Each rear door of a machine base needs something to shut against. There are two doors a machine, so 80 of these a year.

The door hangs in an opening of 450 × 600 in a plate 16 thick. Measure depth inward from the plate's outer face. A foam strip, 8 wide and 3 thick, must run unbroken round the opening's edge with its back at depth 16. The door's rim presses it down to 2.

The lock's tongue, 18 wide, swings in behind at depth 20 and pulls outward with up to 200 N. Count that force at the opening's inner rim, up to 8 in from the edge.

On the hinge side a partition stands 5 beyond the opening's edge. Drives up to 260 × 400 must still pass. The air carries oil and dust.

Seal and tongue lie on opposite faces of the same rim, at depths 16 and 20. A flat ring 4 thick on the plate's inner face serves both, with no bends and no separate catch.

The ring is 458 × 608 outside and 434 × 584 inside, so it is 12 wide. Eight of that shows in the opening and carries the foam; the other 4 laps onto the plate for welding. A wider lap would meet the partition, which is 5 away. The clear way is still far larger than a drive.

On the hinge side the lap ends 1 from the partition, which leaves no room for a weld on the plate. There the ring's face at depth 20 is welded to the partition, which is steel too, with a 4 fillet across the gap.

The tongue bends the free 8: 200 × 8/(18 × 4²/6) = 33 N/mm², which mild steel S235 carries easily.

It is laser-cut in one piece, so the seal's seat has no joints or steps where oil could creep through. Oil could still creep under the lap, so the ring's outer seam is closed all round from inside, with weld or sealant, before painting. It is painted with the welded base.

CAD program (CadQuery, mm):

```python
"""Base door stop."""

import cadquery as cq

REAR_OPENING = (30, 480, 50, 650)  # its edges: two across from the machine's middle, two up from the base's underside
DOOR_SEAL_W = 8
DOOR_FRAME_LAP = 4
DOOR_GAP = 2
DOOR_RIM = 16
STOP_DEPTH = 20


def door_size(opening):
    return opening[1] - opening[0] - 2 * DOOR_GAP, opening[3] - opening[2] - 2 * DOOR_GAP


def door_frame(lap, zs):
    """Round the inside of a base door's opening: x from the door's hinge edge, y from its middle; z = 0 is the plate's outer face, and depth runs toward -z."""
    w, h = door_size(REAR_OPENING)

    def slab(out):
        """The door's outline, grown by out, with round corners, extruded between two z."""
        return (
            cq.Workplane("XY", origin=(w / 2, 0, zs[0]))
            .rect(w + 2 * out, h + 2 * out)
            .extrude(zs[1] - zs[0])
            .edges("|Z")
            .fillet(2)
        )

    return slab(DOOR_GAP + lap).cut(slab(DOOR_GAP - DOOR_SEAL_W))


stop = door_frame(DOOR_FRAME_LAP, (-STOP_DEPTH, -DOOR_RIM))

result = stop
```
